The rotor of a five-vane air motor turns at up to 28,800 rpm and gives 0.137 N m at 5 bar. Its chamber is 27 mm long, with a 15.5 mm bore lying 0.85 mm off the rotor's axis. Measured from the chamber's front wall, inner rings of 4 mm bore sit 7.2 to 3.2 mm ahead and 28.46 to 32.46 mm behind; a pinion with a 3.5 mm bore, 4.8 mm long, goes in front of the first, and an M2 screw with a washer retains the second. Shaft holes in the end walls are 5.26 mm in front and 5.6 mm behind. On the chamber's side the front hole widens to 5.8 mm for a depth of 0.8 mm, where leaked air gathers and is bled to the exhaust. The vanes are 26.9 x 5 x 1.14 mm, with roots straight for 12 mm and then curved outward at 16 mm radius. Each has a 1.1 mm spring behind it, standing 1.4 mm from the axis. 1,000 a year, in oiled air.

The offset bore leaves room for 13.8 mm. The body is ground to 13.7 mm, so 0.05 mm remains at the closest line for oil to seal. Its length of 26.9 mm leaves 0.05 mm at each end wall.

Five slots, 1.2 mm wide, give the vanes 0.06 mm of play. Their floors lie 1.8 mm from the axis. A 32 mm saw cuts them, and its radius matches the vanes' roots. The floors therefore rise toward the ends, which keeps metal round the shaft where it joins the body. A 1.15 mm hole in each floor seats the spring.

Collars of 5.2 mm run in the end walls' holes and locate both bearings. Between the front collar and the body the shaft is undercut to 4.4 mm, which gives the leaked air room to gather. The pinion's seat is 3.51 mm, a 0.01 mm press; stall torque gives only 16 MPa there. The rear journal is tapped M2.

Nitriding steel 31CrMoV9 is turned, sawn, nitrided and ground, then balanced. The slot sides get a hard face against the sliding vanes without the distortion of a quench.

The part in FreeCAD (millimetres):

```python
"""Rotor. Its z runs to the rear from the front end of the pinion's seat; the chamber's front wall is at z = 12.

Names that end in _X are stations along the axis, from the front face of the body that holds the motor.
"""

import FreeCAD as App
import Part
from FreeCAD import Vector

EDGE, FINE_EDGE = 0.2, 0.1
LEAD_IN = 0.4
PRESS = 0.01
ROTOR_BRG_D, ROTOR_BRG_W = 4, 4  # 684
RING_X = 102.5
RING_W = 4.5
SUN_BORE = 3.5
SUN_L = 4.8
WASHER_T = 0.5
BORE_D = 15.5
OFFSET = 0.85
CYLINDER_L = 27
SEAL_GAP = 0.05  # rotor to bore
FRONT_GAP, REAR_GAP = 0.05, 0.05  # rotor to plates, under preload
ROTOR_DRAW = 0.04  # the wave spring draws the rear bearing's inner ring forward through its play
FRONT_PLATE_L = 7
REAR_PLATE_L = 5.5
FRONT_PLATE_X = RING_X + RING_W + WASHER_T
CYLINDER_X = FRONT_PLATE_X + FRONT_PLATE_L
REAR_PLATE_X = CYLINDER_X + CYLINDER_L
CAP_FACE_X = REAR_PLATE_X + REAR_PLATE_L  # the cap clamps the stack metal to metal, and backs the rear bearing
WEB = REAR_PLATE_L - ROTOR_BRG_W
FRONT_BRG_X, REAR_BRG_X = RING_X + SUN_L, REAR_PLATE_X + WEB
REAR_INNER_X, SCREW_WASHER_X = REAR_BRG_X - ROTOR_DRAW, CAP_FACE_X - ROTOR_DRAW
VANE_X = CYLINDER_X + CYLINDER_L / 2
ROTOR_X, ROTOR_D = RING_X, BORE_D - 2 * (OFFSET + SEAL_GAP)
ROTOR_COLLAR_D = 5.2
GATHER_BORE = 4.4
BLEED_H = 0.8
VANES, SLOT_W, SLOT_FLOOR_R, SAW_D, SAW_RUN = 5, 1.2, 1.8, 32, 12  # the slots' ends rise to 3.6, where the plates cover them
VANE_ANGLES = [-90 + k * 360 / VANES for k in range(VANES)]
SPRING_SEAT_D, SPRING_SEAT_R = 1.15, 1.4
SCREW_D = 2
SCREW_PITCH = 0.4
SCREW_TAP_L = 4
SCREW_DRILL_L = 5.5


def steps(origin, *rows):
    """A turned contour from rows of (diameter, end), or (diameter, diameter, end) for a cone."""
    ends = [0] + [row[-1] - origin for row in rows]
    return [(row[0], row[-2], z0, z1) for row, z0, z1 in zip(rows, ends, ends[1:])]


ROTOR_OUT = steps(ROTOR_X, (SUN_BORE - EDGE, SUN_BORE + PRESS, ROTOR_X + LEAD_IN), (SUN_BORE + PRESS, FRONT_BRG_X + 0.2),
                  (ROTOR_BRG_D, FRONT_BRG_X + ROTOR_BRG_W), (ROTOR_COLLAR_D, CYLINDER_X - BLEED_H),
                  (GATHER_BORE, CYLINDER_X + FRONT_GAP), (ROTOR_D, REAR_PLATE_X - REAR_GAP),
                  (ROTOR_COLLAR_D, REAR_INNER_X), (ROTOR_BRG_D, SCREW_WASHER_X - 0.2))
ROTOR_L = ROTOR_OUT[-1][3]


def contour(rows, edge):
    """The corners (radius, z) of turned steps, with their free edges broken."""
    points = []
    for before, (d0, d1, z0, z1), after in zip([None, *rows], rows, [*rows[1:], None]):
        r0, r1 = d0 / 2, d1 / 2
        drops = (r0 - before[1] / 2 if before else 1, r1 - after[0] / 2 if after else 1)
        c0, c1 = (edge if r0 == r1 and drop > edge + 0.15 else 0 for drop in drops)
        points += [(r0 - c0, z0), (r0, z0 + c0), (r1, z1 - c1), (r1 - c1, z1)]
    return list(dict.fromkeys((round(r, 5), round(z, 5)) for r, z in points))


def half_section(outside):
    """The face that a turned piece is revolved from."""
    corners = [(0, 0), *contour(outside, FINE_EDGE), (0, outside[-1][3]), (0, 0)]
    return Part.Face(Part.makePolygon([Vector(r, 0, z) for r, z in corners]))


def saw_cut(floor):
    """A vane slot that runs along z, with its floor at x = floor."""
    y, z, r = -SLOT_W / 2, SAW_RUN / 2, SAW_D / 2
    a, b = Vector(floor, y, -z), Vector(floor, y, z)
    c, d = Vector(floor + SAW_D, y, z), Vector(floor + SAW_D, y, -z)
    outline = Part.Wire([
        Part.LineSegment(a, b).toShape(),
        Part.Arc(b, Vector(floor + r, y, z + r), c).toShape(),
        Part.LineSegment(c, d).toShape(),
        Part.Arc(d, Vector(floor + r, y, -z - r), a).toShape(),
    ])
    return Part.Face(outline).extrude(Vector(0, SLOT_W, 0))


rotor = half_section(ROTOR_OUT).revolve(Vector(0, 0, 0), Vector(0, 0, 1), 360)

slot = saw_cut(SLOT_FLOOR_R)
spring_seat = Part.makeCylinder(SPRING_SEAT_D / 2, ROTOR_D, Vector(SPRING_SEAT_R, 0, 0), Vector(1, 0, 0))
for angle in VANE_ANGLES:
    place = App.Placement(Vector(0, 0, VANE_X - ROTOR_X), App.Rotation(Vector(0, 0, 1), angle)).toMatrix()
    rotor = rotor.cut(slot.transformed(place))
    rotor = rotor.cut(spring_seat.transformed(place))

for d, depth in ((SCREW_D, SCREW_TAP_L), (SCREW_D - SCREW_PITCH, SCREW_DRILL_L)):
    rotor = rotor.cut(Part.makeCylinder(d / 2, depth, Vector(0, 0, ROTOR_L - depth)))

result = rotor.removeSplitter()
Part.show(result)
```
